Two arc magnets line the curved sides of a flat-sided motor can. On one flat, something must spread them apart, so that their far edges stay against fixed stops. Sizes are from the motor's axis and the magnets' front ends.

- The flat's inner face is 7.1 mm from the axis.
- The magnets are 12 mm long. Their facing edges are radial planes, 21.4° to either side of the flat's middle.
- The rotor turns between the magnets. Its 13 mm core starts 1.5 mm behind their front ends; ahead of that it is 12.6 mm in diameter. It must never be touched.
- There is 2.9 mm of room ahead of the magnets, with a 0.7 mm radius in the can's corner, and 2.6 mm behind them.
- Force wanted: about 2 N on each magnet.
- It slides in from the rear after the magnets, at 60 °C at most in use.

Yearly need: 500,000.

A hairpin of 0.7 mm stainless spring wire does this in one bent piece, with no fixing of its own. The radial magnet edges wedge it against the flat, away from the rotor.

The two legs matter. A single wire down the middle of the flat would reach in to 7.1 − 0.7 = 6.4 mm, inside the rotor's 6.5 mm. With the legs 2.1 mm off centre, the wire stays 0.2 mm clear. The bend, of 2.1 mm radius, begins 0.3 mm behind the magnets' front ends, and so lies ahead of the rotor's core.

As fitted, the legs open by 0.8° and touch the magnets near their rear ends, so they flex over 11.7 of their 13.8 mm. The wire is bent more open than this to give the force. At 2 N the crown of the bend sees 2 × (11.7 + 2.1) = 28 N mm, or 820 MPa over a section modulus of 0.034 mm³, which hard spring wire bears.

The part in FreeCAD (millimetres):

```python
"""Magnet spring. The bend stands clear of the magnets and the legs open toward them, so that they spring over their length.

Z = 0 is where the bend begins, 0.3 mm behind the magnets' front ends, and Z points forward.
X = 0 is the wire's middle, 6.75 mm from the motor's axis, and X points to the flat.
"""

import FreeCAD as App
import Part
from FreeCAD import Vector
from math import asin, atan, cos, degrees, radians, sin, tan

CAN_FLATS = 15.4
CAN_NOSE_R = 1.3
CAN_WALL = 0.6
WING_TIP = 2.5
DIMPLE_AT = -3.5
MAGNET_LENGTH = 12
ROTOR_D = 13
AIR_GAP = 0.35
SPRING_WIRE, SPRING_LEG, SPRING_R = 0.7, 13.8, 2.1
MAGNET_EDGE = degrees(asin(WING_TIP / (ROTOR_D / 2 + AIR_GAP)))
SPRING_AT = -CAN_NOSE_R - WING_TIP
SPRING_X = CAN_FLATS / 2 - CAN_WALL - SPRING_WIRE / 2
SPRING_SEAT_Y = SPRING_X * tan(radians(MAGNET_EDGE)) - SPRING_WIRE / 2 / cos(radians(MAGNET_EDGE))
SPRING_SPLAY = degrees(atan((SPRING_SEAT_Y - SPRING_R) / (SPRING_AT - DIMPLE_AT + MAGNET_LENGTH)))


def polar(radius, angle):
    return radius * cos(radians(angle)), radius * sin(radians(angle))


def spring_leg(side):
    """(y, z) of one leg's tip, and of its heel at the bend."""
    (y, z), (out, back) = polar(SPRING_R, SPRING_SPLAY), polar(SPRING_LEG, SPRING_SPLAY - 90)
    return (side * (y + out), z + back), (side * y, z)


(tip, heel), (far_tip, far_heel) = spring_leg(-1), spring_leg(1)
path = Part.Wire([
    Part.LineSegment(Vector(0, *tip), Vector(0, *heel)).toShape(),
    Part.Arc(Vector(0, *heel), Vector(0, 0, SPRING_R), Vector(0, *far_heel)).toShape(),
    Part.LineSegment(Vector(0, *far_heel), Vector(0, *far_tip)).toShape(),
])
profile = Part.Wire([Part.makeCircle(SPRING_WIRE / 2, Vector(0, *tip), Vector(0, *polar(1, 90 - SPRING_SPLAY)))])
spring = path.makePipeShell([profile], True, False)

result = spring
Part.show(result)
```
